- Key top for a row of function keys behind the typing keys. Fingers must tell it from those, whose tops are 20.5 mm high.
- Datum: switch axis; heights from the circuit board.
- Neighbours in the row: 28.5 mm apart. The row stands in a slot in the deck, 12.4 mm front to back; the deck is 2 mm thick, with its top at 10.5.
- Low-profile switch: housing 13.8 mm square, top at 5.3, with a 7.2 x 6.6 mm mouth. Its stem is a cross 4 mm across with 1.2 mm arms, from 5.6 to 8.6, with a collar round it. Travel 3.2 mm, force 0.5 N.
- Pulls off by hand.
- Nine per keyboard, so 270,000 a year.

The slot makes this key a bar: 27.7 x 11.2 mm at the skirt, 0.6 mm clear of the slot front and back. It is moulded in ABS with 1.2 mm walls.

The height is squeezed from both sides. The bar is shallower than the 13.8 mm housing, so its skirt can't slide down over it and must stay above. Starting at 9, it ends at 5.8 when pressed, 0.5 mm clear. At rest it still stands 1.5 mm into the slot and hides the gap. The top is at 15.5, half as far above the deck as the typing keys, and stays 1.8 mm proud when pressed, so the finger doesn't land on the deck. Above a shoulder at 12 the flanks lean in.

A 5.6 mm boss passes into the housing's mouth and grips the cross over 2.9 mm, with a 0.04 mm tight fit. It must also enter the collar round the cross, whose bore is still to be measured on the switch: if that is under 5.8 mm, the boss must be made thinner before the mould is cut.

The part in FreeCAD (millimetres):

```python
"""Function cap: its skirt stands in the deck, and above the shoulder its flanks are bevelled."""

import math

import FreeCAD as App
import Part
from FreeCAD import Vector

U = 19
CAP_GAP = 0.4
CAP_WALL = 1.2
CROSS = (4, 1.2)
CROSS_IN = 2.9
LOW_TOP = 8.6
LOW_CAPS = {"Function cap": (15.5, 0.8)}  # top, the flanks' bevel
LOW_SKIRT_Z, SHOULDER_Z, LOW_ROOF = 9, 12, 1.4
FUNCTION_D = 12
UNITS = {"Function cap": 1.5}


def cap_section(cap, z, inset, r):
    w, d = UNITS[cap] * U, FUNCTION_D
    x, y = w / 2 - inset - r, d / 2 - inset - r
    centres = [(x, y), (-x, y), (-x, -y), (x, -y)]
    arcs = [
        Part.makeCircle(r, Vector(cx, cy, z), Vector(0, 0, 1), 90 * i, 90 * (i + 1))
        for i, (cx, cy) in enumerate(centres)
    ]
    edges = []
    for i, arc in enumerate(arcs):
        edges += [Part.makeLine(arcs[i - 1].Vertexes[-1].Point, arc.Vertexes[0].Point), arc]
    return Part.Wire(edges)


def cross(stem_top, less=0):
    length, width = CROSS[0] - less, CROSS[1] - less
    z = stem_top - CROSS_IN
    along = Part.makeBox(length, width, CROSS_IN, Vector(-length / 2, -width / 2, z))
    across = Part.makeBox(width, length, CROSS_IN, Vector(-width / 2, -length / 2, z))
    return along.fuse(across).removeSplitter()


def stem_boss(stem_top, ceiling, taper=1):
    """Hangs from a cap's ceiling, and grips the stem's cross."""
    height = ceiling - stem_top + CROSS_IN
    boss = Part.makeCone(
        2.8, 2.8 + height * math.tan(math.radians(taper)), height, Vector(0, 0, stem_top - CROSS_IN)
    )
    # cores the boss
    depth = ceiling - stem_top
    core = Part.makeCone(0.8, 0.8 - depth * math.tan(math.radians(0.6)), depth, Vector(0, 0, stem_top))
    return boss.cut(cross(stem_top, 0.04)).cut(core)


cap = "Function cap"

top, bevel = LOW_CAPS[cap]
ceiling, shoulder = top - LOW_ROOF, CAP_GAP + 0.1
share = (ceiling - SHOULDER_Z) / (top - SHOULDER_Z)

outside = Part.makeLoft(
    [
        cap_section(cap, LOW_SKIRT_Z, CAP_GAP, 0.8),
        cap_section(cap, SHOULDER_Z, shoulder, 0.8),
        cap_section(cap, top, shoulder + bevel, 1),
    ],
    True,  # solid
    True,  # ruled
)
inside = Part.makeLoft(
    [
        cap_section(cap, LOW_SKIRT_Z, CAP_GAP + CAP_WALL, 0.4),
        cap_section(cap, SHOULDER_Z, shoulder + CAP_WALL, 0.4),
        cap_section(cap, ceiling, shoulder + CAP_WALL + share * bevel, 0.4),
    ],
    True,
    True,
)
key = outside.cut(inside).fuse(stem_boss(LOW_TOP, ceiling, 0.6))

result = key
Part.show(result)
```
